This piece joins a welded sack gripper to a robot's tool face, which is 160 mm across with an 80 mm pilot socket, six M10 on a 125 mm circle and a 10 mm dowel 62.5 mm behind its centre; a separate centring ring fits in a 76 mm bore. Below it hang four sloping 40 mm square tubes, 100 mm to either side of the centre, whose 59 mm long footprints are centred 55 mm ahead and 175 mm behind, and two upright 30 mm tubes 50 mm behind. Gripper and sack together weigh 100 kg and can put 0.5 kN m on the joint, so every kilogram counts; 300 are made a year.

The tubes call for a weldable plate, and the robot for an accurate face. I laser-cut 12.7 mm S235, weld the frame to it, and only then machine what must be true. A 166 mm circle is faced down to 11.5 mm, and the 76 mm bore, the dowel hole and six 11 mm holes are made from it, so weld distortion doesn't matter.

The outline is 315 × 256 mm. It leaves 8 mm outside the tubes for the seams, and at least 10 mm at their ends. Behind the face a window of 110 × 144 mm, kept between the two rows of tubes, saves 1.6 kg. It leaves 8 mm of plate inside the rear tubes too. A window 156 mm wide would save 0.1 kg more, but leave only 2 mm there, too little for a seam with 3 mm legs.

At 0.5 kN m the most loaded screw takes 4 × 500 / (6 × 0.125) = 2.7 kN, far below an M10's preload.

The part in CadQuery (millimetres):

```python
"""Top plate. Z = 0 is its underside, 11.5 mm below the robot's tool face; X points ahead from the face's centre."""

import cadquery as cq

PLATE_13 = 12.7
CLEARANCE = {4: 4.5, 5: 5.5, 6: 6.6, 8: 9, 10: 11, 12: 13.5, 16: 17.5, 20: 24}
LEAD_IN = 0.5
FLANGE_D = 160
TOOL_CIRCLE = 125

SPIGOT_SEAT, TOP_PLATE_T = 76, 11.5  # the top plate is faced to this, bored and reamed after welding, and the spigot is then pressed in to its shoulder
TOP_WINDOW = (110, 144, (-143, 0))  # it leaves 8 inside the rear tubes for their seams

u, v, centre = TOP_WINDOW
window = (
    cq.Workplane("XY")
    .center(*centre)
    .rect(u, v)
    .extrude(PLATE_13)
    .edges("|Z")
    .fillet(16)
)

plate = (
    cq.Workplane("XY")
    .center((100 - 215) / 2, 0)
    .rect(100 + 215, 2 * 128)
    .extrude(PLATE_13)
    .edges("|Z")
    .fillet(14)
    .cut(window)
)

result = (
    plate.copyWorkplane(cq.Workplane("XY", origin=(0, 0, TOP_PLATE_T)))
    .pushPoints([(0, 0)])
    .circle((FLANGE_D + 6) / 2)
    .cutBlind(2)
    .pushPoints([(0, 0)])
    .cskHole(SPIGOT_SEAT, SPIGOT_SEAT + 2 * LEAD_IN, 90)
    .pushPoints([(-TOOL_CIRCLE / 2, 0)])
    .hole(10.1)
    .polarArray(TOOL_CIRCLE / 2, 30, 360, 6)
    .hole(CLEARANCE[10])
)
```
